Design the hinge bracket that joins a juice press's lever to its deck. Datum: the deck's rear edge, centreline, top face.

The hinge axis lies across the press, 11 mm forward and 30.5 mm up. The pin is 5 mm and turns in two flanged bushes with 7 mm bodies and flanges 11 mm across and 1 mm thick. The lever is a channel, 23 mm between its cheeks, that straddles the bracket. The underside of its web passes 14 mm from the axis, and the web's rear edge stands square above the pin. The open lever must come to rest 20 to 35 degrees past upright.

The deck has 4.3 mm holes at 13.5 mm forward, ±20.5 and ±31 mm across. The cup's rim begins 27.5 mm forward. Pressing pulls the pin straight up with 572 N; open, the stop carries only the lever's weight. Damp kitchen, 30,000 a year.

The pull is upward, so I want two upright cheeks with feet turned out on the deck, tied by a back. All of it folds from one 2.5 mm S235 blank in a progressive die. The bush seats are drilled in line afterwards, and the bracket is powder-coated.

Outside, the cheeks are 20 mm apart. With two 1 mm bush flanges that is 22 mm, leaving 0.5 mm a side in the lever.

Each foot takes 286 N. From the cheek's middle to the edge of the first rivet's head is about 7.5 mm, and the foot is 17 mm long: 286 × 7.5 / 17.7 mm³ gives 121 MPa, about half of yield.

The cheeks' tops are rounded so that they stay within 12.6 mm of the pin, and the web sweeps past at 14. A 4.3 mm hole in the back, 22 mm up, takes a rivet whose dome stops the web's edge. With 1.5 mm of dome the lever leans 27 degrees past upright.

The part in CadQuery (millimetres):

```python
"""Bracket."""

import cadquery as cq

BRACKET_T = 2.5
SEAM = 0.4
HINGE_X, HINGE_H = 11, 30.5
BRACKET_L, BRACKET_W, BRACKET_TOP, BRACKET_BACK, BRACKET_SPAN = 22, 20, 43, 36, 76
BRACKET_RIVETS = [(13.5, y) for y in (-31, -20.5, 20.5, 31)]
STOP_Z = 22
BUSH_D = 7
RIVET_HOLE = 4.3
LOW = (False, True, False)

edge, side = 2 * BRACKET_T, BRACKET_W / 2

cheek = (
    cq.Workplane("XY", origin=(edge, -side, edge))
    .box(BRACKET_L - edge, BRACKET_T, BRACKET_TOP - edge, centered=False)
    .edges("<X and >Z").fillet(5)
    .edges(">X and >Z").fillet(11)
)

foot = (
    cq.Workplane("YZ", origin=(edge, 0, 0))
    .moveTo(-side, HINGE_H)
    .lineTo(-side, edge)
    .tangentArcPoint((-side - BRACKET_T, BRACKET_T), relative=False)
    .lineTo(-BRACKET_SPAN / 2, BRACKET_T)
    .lineTo(-BRACKET_SPAN / 2, 0)
    .lineTo(-side - BRACKET_T, 0)
    .tangentArcPoint((BRACKET_T - side, edge), relative=False)
    .lineTo(BRACKET_T - side, HINGE_H)
    .close()
    .extrude(BRACKET_L - edge)
    .edges("|Z").edges("<Y").fillet(BRACKET_T)
)

back = (
    cq.Workplane("XY", origin=(0, 0, edge))
    .box(HINGE_X, BRACKET_W, BRACKET_BACK - edge, centered=LOW)
    .edges("|Z and <X").fillet(edge)
    .cut(
        cq.Workplane("XY", origin=(BRACKET_T, 0, edge))
        .box(HINGE_X - BRACKET_T, BRACKET_W - 2 * BRACKET_T, BRACKET_BACK - edge, centered=LOW)
        .edges("|Z and <X").fillet(BRACKET_T)
    )
)
tab = cq.Workplane("XY", origin=(0, 0, SEAM)).box(BRACKET_T, BRACKET_W - 2 * edge, edge, centered=LOW)

bush_hole = cq.Workplane("XZ").center(HINGE_X, HINGE_H).circle(BUSH_D / 2).extrude(BRACKET_W, both=True)
rivet_holes = cq.Workplane("XY").pushPoints(BRACKET_RIVETS).circle(RIVET_HOLE / 2).extrude(edge, both=True)
stop_hole = cq.Workplane("YZ").center(0, STOP_Z).circle(RIVET_HOLE / 2).extrude(edge, both=True)

result = (
    cheek.union(foot)
    .mirror("XZ", union=True)
    .union(back)
    .union(tab)
    .cut(bush_hole)
    .cut(rivet_holes)
    .cut(stop_hole)
)
```
